This arm carries a microscope head on its inclination axis and joins it to the side-tilt axle, 200 a year. Take z along the inclination axis from the head's centre, x toward the surgeon, in mm. The inclination shaft runs in two 37 × 7 bearings between z = 119 and 152, and its flange turns at z = 117. A brake bolts on at z = 152, by three M4 screws on a 66 mm circle. The 25 mm tilt axle lies along x at z = 105 and ends at x = −92, held by a 6 mm cross pin at x = −102. Round the axle, a 2 mm shim on the yoke's bearing meets the arm at x = −113. A 5 mm stop pin on the flange, at radius 27.5, must swing through 150 degrees, from −30 to 120 as counted from x toward y, which points up. The head weighs 21 kg with its centre at z = 0, and theatre staff wipe everything down.

Two axes that cross at right angles call for a solid knuckle with a hub and a boss. I sand cast it in A356 and machine the hub from both faces, then powder coat it.

The hub is 84 mm across, which takes the brake's screws, and 33 mm long. Its bearings stand 26 mm apart, and the one nearer the head carries 21 × 9.81 × 0.1485 / 0.026 = 1,180 N. Between them the bore narrows to 32 mm, so both outer rings have a shoulder.

The boss is 43 mm wide with a bore 22 mm deep. The head's weight twists the axle with 21 × 9.81 × 0.105 = 21.6 N m. At the axle's surface that is 865 N on each side of the cross pin, and 865 / (6 × 7.5) = 19 MPa in the boss's wall, which the 40 mm pin enters by 7.5 mm on each side. A slot 6 mm deep in the hub's face toward the head stops the pin at both ends of its 150 degrees.

CAD program (CadQuery, mm):

```python
"""Head arm."""

import math
import cadquery as cq

LINK = 105
INCLINATION = (-30, 120)
DRAFT, STOCK = 1.5, 2.5  # on castings


def polar(r, angle, about=(0, 0)):
    return about[0] + r * math.cos(math.radians(angle)), about[1] + r * math.sin(math.radians(angle))


LEAD_IN = 0.5
RING_FIT = 0.02
B6805 = (25, 37, 7)
BRAKE_PCD, BRAKE_SCREWS = 66, 3

ARM_BOSS = (-113, -86)
ARM_PIN = -102
HUB_R, HUB_Z, HUB_STOP_R, HUB_STOP_AT = 42, (119, 152), 27.5, 90
PARTING = sum(HUB_Z) / 2

# The casting, drafted away from the parting on both sides
up = cq.Workplane("XY", origin=(0, 0, PARTING))
down = cq.Workplane(cq.Plane((0, 0, PARTING), (1, 0, 0), (0, 0, -1)))


def hub_half(side, height):
    return side.circle(HUB_R + 0.4).extrude(height, taper=DRAFT)


def arm_half(side, height, far_edge):
    """The outline runs round a circle of radius 32 at the hub and one of 20 at the boss."""
    out = 180 - math.degrees(math.acos((32 - 20) / (93 - 20)))
    x0, y0 = polar(32, out, (-20, 0))
    x1, y1 = polar(20, out, (-93, 0))
    return (
        side.moveTo(x0, -y0)
        .threePointArc((-20 + 32, 0), (x0, y0))
        .lineTo(x1, y1)
        .threePointArc((-93 - 20, 0), (x1, -y1))
        .close()
        .extrude(height, taper=DRAFT)
        .edges(far_edge)
        .fillet(10)
    )


hub = hub_half(down, PARTING - HUB_Z[0] + STOCK).union(hub_half(up, HUB_Z[1] + STOCK - PARTING))
arm = arm_half(down, PARTING - HUB_Z[0] - 1, "<Z").union(arm_half(up, HUB_Z[1] - 4 - PARTING, ">Z"))
boss = (
    down.center((ARM_BOSS[0] - STOCK + ARM_BOSS[1]) / 2, 0)
    .sketch()
    .rect(ARM_BOSS[1] - ARM_BOSS[0] + STOCK, 43)
    .vertices()
    .fillet(9)
    .finalize()
    .extrude(PARTING - (LINK - 20), taper=1)
    .edges("<Z")
    .fillet(6)
)
blank = hub.union(arm).union(boss)

# Faces of the hub and the boss
hub_top = cq.Workplane("XY", origin=(0, 0, HUB_Z[1]))
hub_bottom = cq.Workplane("XY", origin=(0, 0, HUB_Z[0]))
boss_face = (
    cq.Workplane("YZ", origin=(ARM_BOSS[0], 0, 0))
    .center(0, (LINK - 21 + HUB_Z[1]) / 2)
    .rect(44, HUB_Z[1] - (LINK - 21))
    .extrude(-(STOCK + 1))
)
body = (
    blank.cut(hub_top.circle(HUB_R + 1).extrude(STOCK + 1))
    .cut(hub_bottom.circle(HUB_R + 1).extrude(-(STOCK + 1)))
    .cut(boss_face)
)

# Hub bore, with a bearing seat at each end
ring_r = (B6805[1] - RING_FIT) / 2  # N7, for a bearing's outer ring
bore = (
    cq.Workplane("XZ")
    .polyline([
        (0, HUB_Z[0]),
        (ring_r + LEAD_IN, HUB_Z[0]),
        (ring_r, HUB_Z[0] + LEAD_IN),
        (ring_r, HUB_Z[0] + B6805[2]),
        (16, HUB_Z[0] + B6805[2]),
        (16, HUB_Z[1] - B6805[2]),
        (ring_r, HUB_Z[1] - B6805[2]),
        (ring_r, HUB_Z[1] - LEAD_IN),
        (ring_r + LEAD_IN, HUB_Z[1]),
        (0, HUB_Z[1]),
    ])
    .close()
    .revolve(360, (0, 0, 0), (0, 1, 0))
)

# Seat for the link in the boss
link_r = B6805[0] / 2
link_seat = (
    cq.Workplane("XY", origin=(ARM_BOSS[0], 0, LINK))
    .polyline([(0, 0), (0, link_r + LEAD_IN), (LEAD_IN, link_r), (22, link_r), (22, 0)])
    .close()
    .revolve(360, (0, 0, 0), (1, 0, 0))
)

# M4 holes for the brake, 12 deep, with the tap drill's end below
tap = (
    cq.Workplane("XZ")
    .polyline([
        (0, 0),
        (4 / 2, 0),
        (4 / 2, -12),
        (3.3 / 2, -12),
        (3.3 / 2, -12 - 3 * 0.7),
        (0, -12 - 3 * 0.7 - 0.3 * 3.3),
    ])
    .close()
    .revolve(360, (0, 0, 0), (0, 1, 0))
    .val()
)
brake_holes = hub_top.polarArray(BRAKE_PCD / 2, 0, 360, BRAKE_SCREWS).eachpoint(
    lambda loc: tap.moved(loc), useLocalCoordinates=True
)

# The slot in which a stop pin runs from one angle to the other
slack = math.degrees(0.5 / HUB_STOP_R)
start = HUB_STOP_AT - INCLINATION[1] + slack
end = HUB_STOP_AT - INCLINATION[0] - slack
middle = (start + end) / 2
slot_r = (5 + 1) / 2
stop_slot = (
    hub_bottom.moveTo(*polar(HUB_STOP_R + slot_r, start))
    .threePointArc(polar(HUB_STOP_R + slot_r, middle), polar(HUB_STOP_R + slot_r, end))
    .threePointArc(polar(slot_r, end + 90, polar(HUB_STOP_R, end)), polar(HUB_STOP_R - slot_r, end))
    .threePointArc(polar(HUB_STOP_R - slot_r, middle), polar(HUB_STOP_R - slot_r, start))
    .threePointArc(polar(slot_r, start - 90, polar(HUB_STOP_R, start)), polar(HUB_STOP_R + slot_r, start))
    .close()
    .extrude(6)
)

# Reamed hole for the pin, right through the boss
pin_hole = cq.Workplane("XZ", origin=(ARM_PIN, 0, LINK)).circle(6 / 2).extrude(22, both=True)

result = body.cut(bore).cut(link_seat).cut(brake_holes).cut(stop_slot).cut(pin_hole)
```
